- Closes the front end of a bed's left side tube, and holds and tensions the belt's nose roller there.
- Datum: the roller's axle in its normal place.
- Tube: aluminium, 40 wide × 60 high, wall 4 mm. It ends 45 mm behind the axle, and its underside is 38 mm below the axle's centre.
- A 9 mm hole in the tube's outer (left) wall lies 22 mm behind that end and 30 mm above the underside.
- Axle: 20 mm, not turning. It enters from the right and has an M8 cross thread, pointing forward, 14 mm outboard of the tube's inner face.
- The axle must shift at least 10 mm each way, set from the front.
- Belt pull: 2.5 kN rearward on this side.
- Room ahead of the axle: 60 mm.
- Rain, mud, hosing. 20 a year.

Twenty pieces a year justify no special tooling, so the block is milled from 6061-T6 flat bar and left bare. Its head continues the tube's 40 × 60 mm outline. Behind it a tongue of 31.6 × 51.6 mm slides 40 mm into the tube with 0.2 mm of play a side, and one M8 thread in its outer face takes the securing screw.

The axle lies in a slot 20.2 mm high and 47 mm long. From its normal place it can move 12 mm forward and 15 mm back. A 9 mm hole through the front lets an M8 screw pull the axle forward against the belt. The land between slot and front face is 25 mm thick, since that screw bears on it. The pull then runs back through the metal above and below the slot, about 1,590 mm², at under 2 MPa.

The part in build123d (millimetres):

```python
"""Left nose block. x to the right from the bed's middle, y to the rear, z up.

The axle's normal place is y = 15, z = 540; the block is drawn as the right one, then mirrored to x = -355 to -315.
"""

import math
from build123d import *

CLEAR = {3: 3.4, 4: 4.5, 5: 5.5, 6: 6.6, 8: 9, 10: 11, 12: 13.5, 16: 17.5, 20: 22}  # clearance holes


def about(middle, half):
    return middle - half, middle + half


BELT_Z = 540
NOSE_Y = 15
TUBE_X, TUBE_Z, TUBE_Y, TUBE_WALL = (315, 355), (502, 562), (60, 2075), 4
BLOCK_FRONT = -32
TAKE_UP_X = 329
NOSE_AXLE_D = 20
BLOCK_SCREW = (82, 532)


def spot(axis, u, v, w):
    """The point at w along the axis; u and v are the two other coordinates, in the order x, y, z."""
    return Vector(*{"x": (w, u, v), "y": (u, w, v), "z": (u, v, w)}[axis])


def sketch(axis, corners, w=0):
    """A face square to the axis through corners (u, v) or (u, v, radius)."""
    points, edges, ends = [spot(axis, c[0], c[1], w) for c in corners], [], []
    for k, (here, corner) in enumerate(zip(points, corners)):
        back, on = (points[k - 1] - here).normalized(), (points[(k + 1) % len(points)] - here).normalized()
        radius, half = corner[2] if len(corner) > 2 else 0, math.radians(back.get_angle(on)) / 2
        ends.append((here + back * (radius / math.tan(half)), here + on * (radius / math.tan(half))))
        if radius:
            edges.append(Edge.make_three_point_arc(ends[k][0], here + (back + on).normalized() * (radius / math.sin(half) - radius), ends[k][1]))
    edges += [Edge.make_line(a[1], b[0]) for a, b in zip(ends, ends[1:] + ends[:1]) if (a[1] - b[0]).length > 1e-6]
    return Face(Wire.combine(edges)[0])


def oblong(us, vs, radius=0):
    return [(us[0], vs[0], radius), (us[1], vs[0], radius), (us[1], vs[1], radius), (us[0], vs[1], radius)]


def prism(axis, corners, span, mode=Mode.ADD):
    extrude(sketch(axis, corners, span[0]), span[1] - span[0], dir=spot(axis, 0, 0, 1), mode=mode)


def cut(axis, corners, span):
    prism(axis, corners, span, Mode.SUBTRACT)


def block(xs, ys, zs, radius=0, mode=Mode.ADD):
    prism("z", oblong(sorted(xs), sorted(ys), radius), sorted(zs), mode)


def rounds(axis, diameter, spots, span, mode=Mode.ADD):
    with Locations(*(Plane(spot(axis, u, v, sum(span) / 2), z_dir=spot(axis, 0, 0, 1)) for u, v in spots)):
        Cylinder(diameter / 2, abs(span[1] - span[0]), mode=mode)


def holes(axis, diameter, spots, span):
    rounds(axis, diameter, spots, span, Mode.SUBTRACT)


def blind(axis, diameter, spots, mouth, floor, tapped=True):
    """Blind holes with the drill's point; a tapped one is drilled on past its thread."""
    depth, way = abs(floor - mouth), math.copysign(1, floor - mouth)
    core, more = (TAP_DRILL[diameter], RUN_OUT[diameter]) if tapped else (diameter, 0)
    steps = [(diameter / 2, depth), (core / 2, depth)] if tapped else []
    tool = Solid.revolve(sketch("y", [(0, 0), (diameter / 2, 0), *steps, (core / 2, depth + more), (0, depth + more + 0.3 * core)]), 360, Axis.Z)
    with Locations(*(Plane(spot(axis, u, v, mouth), z_dir=spot(axis, 0, 0, way)) for u, v in spots)):
        add(tool, mode=Mode.SUBTRACT)


TAP_DRILL = {3: 2.5, 4: 3.3, 5: 4.2, 6: 5, 8: 6.8, 10: 8.5, 12: 10.2, 16: 14}
RUN_OUT = {3: 1.5, 4: 2, 5: 2.5, 6: 3, 8: 4, 10: 4.5, 12: 5.5}


def make_right_nose_block():
    play = TUBE_WALL + 0.2
    with BuildPart() as nose:
        block(TUBE_X, (BLOCK_FRONT, TUBE_Y[0]), TUBE_Z)
        prism("y", oblong((TUBE_X[0] + play, TUBE_X[1] - play), (TUBE_Z[0] + play, TUBE_Z[1] - play), 3), (TUBE_Y[0], TUBE_Y[0] + 40))
        cut("x", oblong((NOSE_Y - 22, NOSE_Y + 25), about(BELT_Z, NOSE_AXLE_D / 2 + 0.1), NOSE_AXLE_D / 2 + 0.1), TUBE_X)
        holes("y", CLEAR[8], [(TAKE_UP_X, BELT_Z)], (BLOCK_FRONT, NOSE_Y))
        blind("x", 8, [BLOCK_SCREW], TUBE_X[1] - play, TUBE_X[1] - 20)
    return nose.part


piece = make_right_nose_block()

with BuildPart() as other:
    add(piece)
    mirror(about=Plane.YZ, mode=Mode.REPLACE)

result = other.part
```
